A servo motor at a robot's elbow drives a wheel of 75 teeth, module 2 and 20° pressure angle, whose axis lies 117 mm from the motor's; 400 pinions are needed a year. Measured from the motor's mounting face, the wheel's teeth lie 23 to 39 mm in, and the shaft is 22 mm across and 55 long with a 6 x 6 x 40 key. The pinion passes 24 N m at peak and runs in grease at up to 3,900 rpm, and it must go in and out with the motor through a 95 mm bore.

The centre distance settles the teeth: 2 x 117 / 2 − 75 = 42. The tip circle is then 88 mm and passes the 95 bore.

The peak tooth force is 24 / 0.042 = 570 N, about 45 MPa at the root over the wheel's 16 mm width. Strength is no issue. Wear over long running is, so I use 16MnCr5, hobbed and case-hardened, with bore and flanks ground afterwards. The teeth are 18 mm wide and overlap the wheel's by 1 mm at each end, so small errors along the shaft do not matter. Each tooth is thinned by 0.1 mm for backlash.

A hub of 42 mm runs back toward the motor and ends 6 mm short of its face. It carries an M6 set screw that presses on the key and keeps the pinion from creeping along the shaft. Above the keyway, 7 mm of metal is left for its thread.

The model, in build123d:

```python
"""J6 pinion: it sits on the motor's shaft. z = 0 is the motor's mounting face, and the shaft points to -z."""

import math
from collections import namedtuple
from functools import cache
from build123d import *

X, Y, Z = Vector(1, 0, 0), Vector(0, 1, 0), Vector(0, 0, 1)
LEAD_IN = 0.8
EDGE = 0.5
SEAT_GRIP = 0.01
PITCH = {3: 0.5, 4: 0.7, 5: 0.8, 6: 1, 8: 1.25, 10: 1.5, 12: 1.75, 16: 2, 20: 2.5, 24: 3}
Key = namedtuple("Key", "width height length seat")
Motor = namedtuple("Motor", "title kg square flange spigot circle m shaft shaft_length key length cap cap_length stator rotor")
WRIST_KEY = Key(6, 6, 40, 3.5)
WRIST_MOTOR = Motor("AC servo motor 400 V 3 kW 9.5 N m, 5000 rpm at most, with 24 V 12 N m brake, shaft seal and absolute encoder", 10, 110, 12, 95, 130, 8, 22, 55, WRIST_KEY, 195, 70, 55, 100, 62)
BEARINGS = {"6901": (12, 24, 6), "6004": (20, 42, 12), "6805": (25, 37, 7), "6806": (30, 42, 7), "6013": (65, 100, 18), "6910": (50, 72, 12), "6911": (55, 80, 13), "6819": (95, 120, 13), "6820": (100, 125, 13)}
CASE_REAR = -147
CASE_ROOM = (-234, -166)
SPUR_MODULE, WRIST_TEETH = 2, {"J4": (30, 90), "J5": (40, 80), "J6": (42, 75)}
WHEEL_FACES = {"J4": (-230, -212), "J5": (-208, -190), "J6": (-186, -170)}
BEVEL_MODULE = 3.5
BEVEL_ROOT_RADIUS = 0.65
BEVEL_RUN_OUT = 1.07  # the gaps run out behind the heel, at this share of the cone distance
BACKLASH = 0.1


def frame(origin, way, across=None):
    """A plane at origin that faces along way."""
    if across is None:
        across = Y if abs(way.X) > 0.9 else X - way * way.X
    return Plane(Vector(origin), x_dir=across, z_dir=way)


def outline(points):
    """A face through (x, y) or (x, y, corner radius)."""
    if sum(a[0] * b[1] - a[1] * b[0] for a, b in zip(points, points[1:] + points[:1])) < 0:
        points = points[::-1]
    flat, turns = [Vector(p[0], p[1]) for p in points], []
    for k, p in enumerate(flat):
        back, ahead = (flat[k - 1] - p).normalized(), (flat[(k + 1) % len(flat)] - p).normalized()
        radius, half = points[k][2] if len(points[k]) > 2 else 0, math.radians(back.get_angle(ahead)) / 2
        run = radius / math.tan(half)
        turns.append((p + back * run, p + (back + ahead).normalized() * (radius / math.sin(half) - radius), p + ahead * run) if radius else (p,))
    edges = []
    for turn, following in zip(turns, turns[1:] + turns[:1]):
        edges += [Edge.make_three_point_arc(*turn)] if len(turn) > 1 else []
        edges.append(Edge.make_line(turn[-1], following[0]))
    return Face(Wire(edges))


def belt(circles):
    """A face wrapped anticlockwise round (x, y, radius); a negative radius is a hollow."""
    runs = []
    for a, b in zip(circles, circles[1:] + circles[:1]):
        angle = math.atan2(b[1] - a[1], b[0] - a[0]) - math.acos((a[2] - b[2]) / math.dist(a[:2], b[:2]))
        out = Vector(math.cos(angle), math.sin(angle))
        runs.append((Vector(*a[:2]) + out * a[2], Vector(*b[:2]) + out * b[2]))
    edges = []
    for (start, end), (following, _) in zip(runs, runs[1:] + runs[:1]):
        edges += [Edge.make_line(start, end), Edge.make_tangent_arc(end, (end - start).normalized(), following)]
    return Face(Wire(edges))


def rounded(width, height, radius, x=0, y=0):
    return outline([(x + i * width / 2, y + j * height / 2, radius) for i, j in ((-1, -1), (1, -1), (1, 1), (-1, 1))])


def prism(plane, face, height, draft=0, edge=0):
    """The face raised from the plane, with draft, and its far edge rounded."""
    if height < 0:
        return prism(Plane(plane.origin, x_dir=plane.x_dir, z_dir=-plane.z_dir), face.mirror(Plane.XZ), -height, draft, edge)
    face = face if face.normal_at().Z > 0 else -face
    solid = Solid.extrude_taper(face, Z * height, draft) if draft else Solid.extrude(face, Z * height)
    if edge:
        solid = solid.fillet(edge, solid.faces().sort_by(Axis.Z)[-1].edges())
    return solid.moved(plane.location)


def spun(plane, points):
    """(r, z) or (r, z, corner radius) revolved about the plane's z."""
    return Solid.revolve(Plane.XZ * outline(points), 360, Axis.Z).moved(plane.location)


def hoop(bore, d, start, end):
    return spun(Plane.XY, [(bore / 2, start), (d / 2, start), (d / 2, end), (bore / 2, end)])


Cut = namedtuple("Cut", "kind name points way d depth rough fit", defaults=(0, False))


def taps(name, points, way, m, depth):
    return Cut("tap", name, points, way, m, depth)


def seat_for(bearing):
    return BEARINGS[bearing][0] + SEAT_GRIP


def keyway(bore, key, start, end):
    """The broached way in a hub, on its +x side."""
    top = keyway_top(bore, key)
    return Solid.make_box(top, key.width, end - start, Plane((0, -key.width / 2, start)))


def keyway_top(bore, key):
    return bore / 2 + key.height - key.seat + 0.3


def tap_drill(m):
    return round(m - PITCH[m] + 0.01, 1) if m < 12 else {12: 10.2, 16: 14, 20: 17.5, 24: 21}[m]


def drill_size(cut):
    return tap_drill(cut.d) if cut.kind == "tap" else round(cut.d - (0.2 if cut.d < 13 else 0.5), 1) if cut.kind == "ream" else cut.d


def drilled_depth(cut):
    return cut.depth + {"tap": 3 * PITCH.get(cut.d, 0), "ream": 0.5}.get(cut.kind, 0)


def point_length(d):
    return d / 2 / math.tan(math.radians(59))


def chips(cut):
    """What one feature takes away."""
    if cut.kind == "slot":
        start, end = cut.points
        return [prism(frame(start, cut.way, (end - start).normalized()), belt([(0, 0, cut.d / 2), ((end - start).length, 0, cut.d / 2)]), cut.depth)]
    low, high = (0, cut.depth) if cut.kind == "face" else (-cut.depth, 1)
    if isinstance(cut.d, tuple):
        return [prism(frame(p, cut.way).offset(low), rounded(*cut.d, 11), high - low) for p in cut.points]
    r, floor = cut.d / 2, [(cut.d / 2, low), (0, low)]
    if cut.kind in ("drill", "tap", "ream"):
        core, end = drill_size(cut), -drilled_depth(cut)
        floor = [(r, low)] + ([] if cut.kind == "drill" else [(core / 2, low), (core / 2, end)]) + [(0, end - point_length(core))]
    mouth = [(r + LEAD_IN, high), (r + LEAD_IN, 0), (r, -LEAD_IN)] if cut.fit else [(r, high)]
    floor = floor[cut.kind == "lead":]
    return [spun(frame(p, cut.way), [(0, high), *mouth, *floor]) for p in cut.points]


def machine(cuts):
    """Takes the features off the part that is being built."""
    for cut in cuts:
        add(chips(cut), mode=Mode.SUBTRACT, clean=False)


Turned = namedtuple("Turned", "outer inner grooves ground", defaults=((), (), ()))


def steps(z, *parts):
    """(r, z) points from z on: (d, to) is a cylinder, (d, d at its end, to) a cone."""
    points = []
    for *ds, to in parts:
        points += [p for p in ((ds[0] / 2, z), (ds[-1] / 2, to)) if p not in points[-1:]]
        z = to
    return points


def half_section(shape):
    """The closed half section, anticlockwise, with its square outside corners chamfered."""
    inner = shape.inner or [(0, shape.outer[0][1]), (0, shape.outer[-1][1])]
    loop, out = [Vector(*p) for p in shape.outer + inner[::-1]], []
    for k, p in enumerate(loop):
        back, ahead = loop[k - 1] - p, loop[(k + 1) % len(loop)] - p
        square = p.X > 0 and min(back.length, ahead.length) > 1.2 and ahead.normalized().cross(back.normalized()).Z > 0.999
        out += [p + back.normalized() * EDGE, p + ahead.normalized() * EDGE] if square else [p]
    return [(round(p.X, 4), round(p.Y, 4)) for p in out]


def turn(shape):
    """Revolves the half section into the part that is being built, and cuts its grooves."""
    revolve(Plane.XZ * outline(half_section(shape)), Axis.Z)
    for d, start, width in shape.grooves:
        add(hoop(d, 400, start, start + width), mode=Mode.SUBTRACT)


def flank(module, teeth, count=7):
    """(radius, half the tooth's angle) from root to tip of a 20 degree involute."""
    involute = lambda a: math.tan(a) - a
    pitch = module * teeth / 2
    base, root, tip = pitch * math.cos(math.radians(20)), pitch - 1.25 * module, pitch + module
    at_base = math.pi / 2 / teeth - BACKLASH / 2 / pitch + involute(math.radians(20))
    radii = [root + (tip + 0.4 - root) * k / (count - 1) for k in range(count)]
    return [(r, at_base - involute(math.acos(min(base / r, 1)))) for r in radii]


def gap_wire(left, right):
    return Wire([Edge.make_spline(left), Edge.make_line(left[-1], right[-1]), Edge.make_spline(right[::-1]), Edge.make_line(right[0], left[0])])


def cut_teeth(module, teeth, start, end):
    sides = [[Vector(r * math.cos(math.pi / teeth - a), s * r * math.sin(math.pi / teeth - a), start - 0.1) for r, a in flank(module, teeth)] for s in (-1, 1)]
    gap = Solid.extrude(Face(gap_wire(*sides)), Z * (end - start + 0.2))
    add([gap.rotate(Axis.Z, (k + 0.5) * 360 / teeth) for k in range(teeth)], mode=Mode.SUBTRACT, clean=False)


def tip_d(module, teeth):
    return module * (teeth + 2)


def cone_point(teeth, mate, height, share=1):
    """(r, z) of a bevel gear from its apex: height above the pitch cone at the heel, at that share of the cone distance."""
    angle = math.atan2(teeth, mate)
    return share * (BEVEL_MODULE * teeth / 2 + height * math.cos(angle)), share * (BEVEL_MODULE * mate / 2 - height * math.sin(angle))


def bevel_flank(teeth, mate, count=7):
    """The +y side of the gap on +x, at the heel, from root to tip."""
    virtual = teeth / math.cos(math.atan2(teeth, mate))
    points = []
    for r, a in flank(BEVEL_MODULE, virtual, count):
        x, z = cone_point(teeth, mate, r * math.cos(math.pi / virtual - a) - BEVEL_MODULE * virtual / 2)
        points.append(Vector(x, r * math.sin(math.pi / virtual - a), z))
    return points


def cut_bevel_teeth(teeth, mate, toe):
    heel = bevel_flank(teeth, mate)
    ends = [Face(gap_wire(*[[Vector(p.X, s * p.Y, p.Z) * share for p in heel] for s in (-1, 1)])) for share in (toe - 0.06, BEVEL_RUN_OUT)]
    gap = Solid.make_loft([end.fillet_2d(BEVEL_ROOT_RADIUS, end.vertices().sort_by(Axis.X)[:2]).wire() for end in ends], ruled=True)
    add([gap.rotate(Axis.Z, (k + 0.5) * 360 / teeth) for k in range(teeth)], mode=Mode.SUBTRACT, clean=False)


Gear = namedtuple("Gear", "blank teeth socket cuts", defaults=(None, ()))
PINION_HUB, SET_SCREW_AT, PILOT_SEAT = 42, -16, CASE_ROOM[0] - CASE_REAR - 2


def wrist_pinion(axis):
    teeth, (start, end) = WRIST_TEETH[axis][0], (WHEEL_FACES[axis][0] - CASE_REAR - 1, WHEEL_FACES[axis][1] - CASE_REAR + 1)
    body, bored = ((tip_d(SPUR_MODULE, teeth), end), (PINION_HUB, -6)), -WRIST_MOTOR.shaft_length - 4
    if axis == "J4":  # its teeth lie beyond the motor's shaft, so a pin at its tip runs in a bearing
        tip = PILOT_SEAT - BEARINGS["6901"][2]
        blank = Turned(steps(tip, (seat_for("6901"), PILOT_SEAT), (15, start), *body), steps(tip, (0, bored), (WRIST_MOTOR.shaft, -6)), ground=[seat_for("6901"), -WRIST_MOTOR.shaft])
    else:
        blank = Turned(steps(start, *body), steps(start, (WRIST_MOTOR.shaft, -6)), ground=[-WRIST_MOTOR.shaft])
    socket = (WRIST_MOTOR.shaft, WRIST_KEY, bored + 5 if axis == "J4" else start, -6)
    return Gear(blank, (SPUR_MODULE, teeth, start, end), socket, [taps("set screw", [Vector(PINION_HUB / 2, 0, SET_SCREW_AT)], X, 6, 9.5)])


PINIONS = {axis: wrist_pinion(axis) for axis in WRIST_TEETH}


def geared(gear):
    with BuildPart() as part:
        turn(gear.blank)
        (cut_teeth if len(gear.teeth) == 4 else cut_bevel_teeth)(*gear.teeth)
        if gear.socket:
            add(keyway(*gear.socket), mode=Mode.SUBTRACT, clean=False)
        machine(gear.cuts)
    return part.part


@cache
def make_j6_pinion():
    return geared(PINIONS["J6"])


result = make_j6_pinion()
```
